Job: the output shaft of a mini servo, with its gear. It turns 180° and gives 0.314 N m at stall, 0.1 N m lasting, with up to 31 N sideways at the horn. Heights are from the underside of the lower bearing.

- Bearings: 3 x 6 x 2 at 0; 6 x 10 x 2.5 at 9.0. The upper one is lowered over the shaft's top end with the cover.
- Drive: a pinion of 10 teeth, module 0.3, 20°, shift +0.3, 6.15 mm away, teeth from 5.5 to 8.85; ratio 3:1.
- Beside the shaft, round the same centre, turn wheels up to 8.16 across, between 2.4 and 5.5.
- Horn: 25-tooth spline, 5.9 across, 2.8 long, ending at 17.2; M3 screw.
- Sensor coupling below 0: 1.6 round with flats 1.2 apart, 1.7 long.
- A 1.2 x 5 stop pin, radius 3.3, hangs down to 3.15 and takes 95 N.

Dry, greased; 200,000 a year.

One piece keeps gear, bearing seats and spline on one axis, and free-cutting brass lets us turn, hob and broach it quickly. The price is wear: the gear's flanks bed in at stall, although the teeth are 3 mm wide.

The wheels beside the shaft reach to 2.07 mm from its axis, so the waist is 3.7 across. Bending there stays near 40 MPa while the horn carries the load. When the motor stalls on the stop pin, the lower bearing takes about 69 N, 4.75 mm below the gear: 32 x 69 x 4.75 / (π x 3.7^3) = 66 MPa, still well under the brass's yield point. Both journals are 0.01 under their bores, so the cover lifts off by hand. A 6.8 collar stops 0.1 short of the upper bearing, which leaves the shaft a little float.

The spline fits through the 6 mm bearing. Below it a groove, 5.2 across, gives the broach room to run out. That is the weakest ring round the M3 hole: 16 x 314 x 5.2 / (π x (5.2^4 − 3^4)) = 13 MPa.

The stop pin presses into a blind hole 2.4 deep, which leaves 0.6 of gear above it, so it can't rise into the bearing.

The part in CadQuery (millimetres):

```python
"""Output shaft. Built about its own axis, with z upward; the lower bearing's underside, the brief's zero, lies at z = 17."""

import math
import cadquery as cq

shaft_float = 0.1
module, pressure_angle = 0.3, 20
backlash = 0.02
gear_teeth, gear_shift, gear_addendum = 30, 0.25, 0.9
tip_d = module * (gear_teeth + 2 * gear_addendum + 2 * gear_shift)
root_d = module * (gear_teeth - 2.5 + 2 * gear_shift)
deck_z = 17.9
deck_gap = 0.15
gear_gap = 0.25
first_wheel_t, second_wheel_t, third_wheel_t, fourth_wheel_t, output_gear_t = 1.1, 0.6, 0.8, 1.2, 3.0
first_z = deck_z + deck_gap
second_z = first_z + first_wheel_t + gear_gap
third_z = second_z + second_wheel_t + gear_gap
fourth_z = third_z + third_wheel_t + gear_gap
output_gear_z = fourth_z + fourth_wheel_t + gear_gap
output_gear_top = output_gear_z + output_gear_t
spline_teeth, spline_root_d, spline_land = 25, 5.3, 0.15
spline_d, spline_l, spline_top, spline_chamfer = 5.9, 2.8, 34.2, 0.35
spline_cone_l = 0.5  # the cone at the spline's foot
chip_groove_d, chip_groove_w = 5.2, 0.5  # between teeth and cone, where the broach runs out and its chips fall free
horn_screw_d, horn_screw_pitch, horn_thread_l, horn_hole_depth, horn_sink_d = 3, 0.5, 5, 6.5, 3.4
upper_bearing_bore, upper_bearing_width = 6, 2.5  # MR106, open
lower_bearing_bore, lower_bearing_width = 3, 2  # MR63, open
upper_bearing_z, lower_bearing_z = 26.0, 17.0
collar_d, collar_top, waist_d = 6.8, upper_bearing_z - shaft_float, 3.7  # the second and fourth wheel run beside the waist
journal_play = 0.01
lead_in = 0.2
upper_journal_d, lower_journal_d = upper_bearing_bore - journal_play, lower_bearing_bore - journal_play
stop_pin_r = 3.3
stop_pin_hole = 1.185
stop_hole_depth = 2.4
pot_shaft_d, pot_flats, tang_l, flats_chamfer = 1.6, 1.2, 1.7, 0.3  # the tang has the same section as the sensor's shaft


def tooth_points():
    """Radius and half angle along an involute flank: at the root, where the involute starts, half way up and at the tip."""
    alpha, pitch_r = math.radians(pressure_angle), module * gear_teeth / 2
    base_r, root_r, tip_r = pitch_r * math.cos(alpha), root_d / 2, tip_d / 2
    thick = module * (math.pi / 2 + 2 * gear_shift * math.tan(alpha)) - backlash

    def half_angle(r):
        at = math.acos(base_r / max(r, base_r))
        return math.degrees(thick / (2 * pitch_r) + math.tan(alpha) - alpha - math.tan(at) + at)

    start_r = max(base_r, root_r)
    return [(r, half_angle(r)) for r in (root_r, start_r, (start_r + tip_r) / 2, tip_r)]


def polar(r, angle):
    return (r * math.cos(math.radians(angle)), r * math.sin(math.radians(angle)))


def gear_outline(z=0.0):
    """Involute teeth, the first one on +x."""
    root, start, middle, tip = tooth_points()
    pitch = 360 / gear_teeth
    outline = cq.Workplane("XY", origin=(0, 0, z)).moveTo(*polar(root[0], -root[1]))
    for k in range(gear_teeth):
        at = k * pitch
        outline = (
            outline.lineTo(*polar(start[0], at - start[1]))
            .threePointArc(polar(middle[0], at - middle[1]), polar(tip[0], at - tip[1]))
            .threePointArc(polar(tip[0], at), polar(tip[0], at + tip[1]))
            .threePointArc(polar(middle[0], at + middle[1]), polar(start[0], at + start[1]))
            .lineTo(*polar(root[0], at + root[1]))
            .threePointArc(polar(root[0], at + pitch / 2), polar(root[0], at + pitch - root[1]))
        )
    return outline.close()


def spline_corners():
    """Serrations with a land at root and tip, as the tool cuts them: its tips lie just clear of the shaft."""
    pitch, land = 360 / spline_teeth, math.degrees(spline_land / spline_d)
    tooth = [(spline_root_d / 2, land - pitch / 2), (spline_d / 2 + 0.01, -land), (spline_d / 2 + 0.01, land), (spline_root_d / 2, pitch / 2 - land)]
    return [polar(r, k * pitch + angle) for k in range(spline_teeth) for r, angle in tooth]


shoulder, seat_top, tip_z = lower_bearing_z + lower_bearing_width, upper_bearing_z + upper_bearing_width, lower_bearing_z - tang_l
tang_r, stub_r, seat_r = pot_shaft_d / 2, lower_journal_d / 2, upper_journal_d / 2
groove_z = spline_top - spline_l - chip_groove_w
profile = [
    (0, tip_z), (tang_r - flats_chamfer, tip_z), (tang_r, tip_z + flats_chamfer), (tang_r, lower_bearing_z),
    (stub_r - lead_in, lower_bearing_z), (stub_r, lower_bearing_z + lead_in), (stub_r, shoulder), (waist_d / 2, shoulder),
    (waist_d / 2, output_gear_top), (collar_d / 2, output_gear_top), (collar_d / 2, collar_top), (seat_r, collar_top), (seat_r, seat_top),
    (spline_d / 2, seat_top + lead_in), (spline_d / 2, groove_z - spline_cone_l), (chip_groove_d / 2, groove_z),
    (chip_groove_d / 2, spline_top - spline_l), (spline_d / 2, spline_top - spline_l), (spline_d / 2, spline_top - spline_chamfer),
    (spline_d / 2 - spline_chamfer, spline_top), (0, spline_top),
]
shaft = cq.Workplane("XZ").polyline(profile).close().revolve(360, (0, 0, 0), (0, 1, 0))
shaft = shaft.union(gear_outline(output_gear_z).extrude(output_gear_t))

broach = (
    cq.Workplane("XY", origin=(0, 0, spline_top))
    .circle(spline_d)
    .polyline(spline_corners())
    .close()
    .extrude(-spline_l)
)
shaft = (
    shaft.cut(broach)
    .faces(">Z")
    .workplane(origin=(0, 0, spline_top))
    .cskHole(horn_screw_d, horn_sink_d, 90, depth=horn_thread_l)
    .pushPoints([(0, 0)])
    .hole(horn_screw_d - horn_screw_pitch, horn_hole_depth)
)

# the tang's flats
flats = (
    cq.Workplane("XY", origin=(0, 0, tip_z))
    .rarray(1, pot_flats + 1, 1, 2)
    .box(pot_shaft_d, 1, tang_l, centered=(True, True, False))
)
stop_hole = cq.Workplane("XY", origin=(0, stop_pin_r, output_gear_z)).circle(stop_pin_hole / 2).extrude(stop_hole_depth)

result = shaft.cut(flats).cut(stop_hole)
```
